A palletizing robot stands on a square steel column, 660 mm across, on a floor plate 960 mm square and 30 mm thick; each column side needs two supports, 170 mm either side of its middle, to stiffen the plate against the column. Measured from the corner where column and plate meet, the plate runs 150 mm outward, a weld bead lies along the corner, and the nearest anchor bolt stands 95 mm out and 120 mm to the side of the support's mid-plane. Overturning lifts one column side with up to 45 kN, shared by its two supports, in a damp and dusty hall; we need 3,200 a year.

Each support takes about 23 kN, and the anchors hold it down 95 mm out from the column: 2.2 kN m. A flat triangle of 15 mm S235 does this, laser-cut, welded to both neighbours and painted with them.

At the column it is 380 mm high, less a 15 mm corner cut off to clear the weld bead. The remaining 365 mm bends at 2.2 kN m / (15 × 365² / 6) = 7 MPa, so strength is no issue; the height is there for stiffness and a long weld.

It reaches 135 mm out and leaves 15 mm of plate for the weld to run round its end. The tips are blunt, 30 mm each, because a sharp tip would burn away in welding. The cut edges are brushed to a 0.3 mm break, which holds paint better and is safe to touch.

CAD program (OpenSCAD, mm):

```openscad
// Pedestal gusset.

$fn = 96;

GUSSET_W = 135;
GUSSET_H = 380;
GUSSET_T = 15;
EDGE_BREAK = 0.3;  // brushed off the cut edges of pieces that are too long for the tumbler

// Chamfers both rims of a convex outline.
module chamfered_plate(t, size = EDGE_BREAK) {
    hull() {
        translate([0, 0, size])
            linear_extrude(t - 2 * size)
                children();
        linear_extrude(t)
            offset(delta = -size)
                children();
    }
}

module gusset_blank() {
    polygon([
        [15, 0], [GUSSET_W, 0], [GUSSET_W, 30],
        [30, GUSSET_H], [0, GUSSET_H], [0, 15]
    ]);
}

chamfered_plate(GUSSET_T)
    gusset_blank();
```
